- Carries the outgoing end of three fuses and three wire terminals in a steel switch box, 480 V, 60 A.
- Datum: deck level at the middle terminal's screw; x toward the wires, z up. Poles at y 0 and ±57.
- Box floor at z -20, with M5 screws from below at x -16.5 and 13.5, y ±74.
- Per pole: a copper strap, 18 wide and 2.5 thick, from x -24.5 to 21.5, with rivet heads beneath x -20 and -13. On it sits a lug, 18 wide, ending at x 21.5. One M5 screw at x 0 holds both.
- The wire's set screw, at x 14, is tightened from above and tries to turn the lug.
- Fuse: 27 mm ferrule, axis at z 21.5, end at x -8.6; it must not creep out of its clip. The clip, from x -24.5 to -8.5, flares to 34 wide at z 31.
- Between phases: 25.4 mm through air, 50.8 mm over surfaces. Load wires pass along both sides.
- Indoors, dry; 1,500 a year.

Bakelite, compression moulded with brass inserts in place, gives insulation, ribs and threads in one shot. Upright faces have 1 degree of draft.

- **Deck and feet.** The deck is 4 mm thick with a 12 mm skirt and stands on four 20 mm feet. The three live inserts sit in closed bosses, with 4 mm of bakelite below them and 5 mm of air to the floor.
- **Lug ribs.** Two ribs, 8 mm high and 18.3 mm apart at the foot, hold strap and lug with 0.15 mm play a side. They take the set screw's torque, which a single M5 screw would not.
- **Fuse stops.** Ribs 26 mm high catch the ferrule's end on both sides of the strap, after about 1 mm of play.
- **Walls, 42 mm high.** Two part the phases; two outer ones keep the load wires off live metal.

Air between lugs is 57 - 18 = 39 mm, but the lips of the fuse clips come closer: round the fuse end of walls that pass the strap by only 4 mm, the air path between them is only about 24 mm, which misses 25.4. Over surfaces, the path round such a wall's end is only about 40 mm, at either end, which misses 50.8. So the two walls between phases, and the deck under them, run 12 mm further at both ends. They pass the strap by 16 mm, which gives 2 x √(17² + 16²) + 5 = 51.7 mm over surfaces; the shortest air path between clips is the one over the walls' tops, about 32 mm. The two outer walls pass the strap by only 4 mm, which leaves the load wires room to turn toward the lugs.

The model, in CadQuery:

```python
"""Load base. The deck is z = 0; the middle terminal's screw is at x = 115.5, y = 0."""

import cadquery as cq

INSERT_D = 7
INSERT_L = 11
POLE_PITCH = 57
POLES, BETWEEN = (-POLE_PITCH, 0, POLE_PITCH), (-POLE_PITCH / 2, POLE_PITCH / 2)
BASE_H, BASE_W, BASE_WALL, SKIRT, BOSS_D, DRAFT = 20, 172, 4, 12, 12, 1
CONTACT_W, STRAP_W, RIVET_PITCH = 16, 18, 7
FUSE_X = 37
CLIP_GAP = 108
STOP_GAP = 141.2
CLIP_XS = (FUSE_X - (CLIP_GAP + CONTACT_W) / 2, FUSE_X + (CLIP_GAP + CONTACT_W) / 2)
LUG_X = 115.5
BARREL_X = 14
BARREL_L = 15
LOAD_BASE = (74, 154)
LOAD_FEET = [(x, y) for x in (99, 129) for y in (-74, 74)]
BARRIER_T = 5
LOW_BARRIER_H = 42
STOP_H = 26
LOAD_GUARD_L = 54
LOAD_GUARD_Y = 77.5
POCKET = 2.2


def drafted(size, places, height):
    """Moulded ribs (length, width) or bosses (diameter) that narrow away from z = 0."""
    ribs = cq.Workplane("XY").pushPoints(places)
    ribs = ribs.rect(*size) if isinstance(size, tuple) else ribs.circle(size / 2)
    return ribs.extrude(height, taper=DRAFT)


def insert_rooms(places, z, depth):
    return cq.Workplane("XY", origin=(0, 0, z)).pushPoints(places).circle(INSERT_D / 2).extrude(depth)


def each_pole(places):
    return [(x, pole + y) for pole in POLES for x, y in places]


def base(ends, feet, screws, rivets, stop_x):
    """A skirted deck (z = 0) on four feet, with fuse stops. Closed bosses keep live inserts from the floor."""
    long, middle, gate = ends[1] - ends[0], [(sum(ends) / 2, 0)], STRAP_W + 0.6
    core = drafted((long - 2 * BASE_WALL, BASE_W - 2 * BASE_WALL), middle, SKIRT - BASE_WALL)
    return (
        drafted((long, BASE_W), middle, -SKIRT)
        .cut(core.translate((0, 0, -SKIRT)))
        .union(drafted(BOSS_D, feet, -BASE_H))
        .union(drafted(BOSS_D, each_pole(screws), -INSERT_L - BASE_WALL))
        .union(drafted((BASE_WALL, POLE_PITCH - gate), [(stop_x, y) for y in BETWEEN], STOP_H))
        .union(drafted((BASE_WALL, 12), [(stop_x, s * (POLE_PITCH + gate / 2 + 6)) for s in (-1, 1)], STOP_H))
        .cut(drafted((2 * RIVET_PITCH, RIVET_PITCH), each_pole(rivets), -POCKET))
    )


long, middle = LOAD_BASE[1] - LOAD_BASE[0] - 2, sum(LOAD_BASE) / 2
stop_x, mouth = FUSE_X + (STOP_GAP + BASE_WALL) / 2, LUG_X + BARREL_X + BARREL_L / 2
walls = [(middle, y) for y in BETWEEN]  # they pass the straps by 16 at both ends, for the surface path between phases
guards = [(middle, s * LOAD_GUARD_Y) for s in (-1, 1)]  # these keep the load wires off clips and lugs
ribs = each_pole([((stop_x + mouth) / 2, s * ((STRAP_W + BASE_WALL) / 2 + 0.15)) for s in (-1, 1)])
load = (
    base(LOAD_BASE, LOAD_FEET, [(LUG_X, 0)], [(CLIP_XS[1], 0)], stop_x)
    .union(drafted((long, BARRIER_T), walls, LOW_BARRIER_H))
    .union(drafted((LOAD_GUARD_L, BARRIER_T), guards, LOW_BARRIER_H))
    .union(drafted((mouth - stop_x, BASE_WALL), ribs, 8))  # lug and strap fit between them; they take the wire screw's torque
    .cut(insert_rooms(LOAD_FEET, -BASE_H, INSERT_L))
    .cut(insert_rooms(each_pole([(LUG_X, 0)]), 0, -INSERT_L))
)

result = load
```
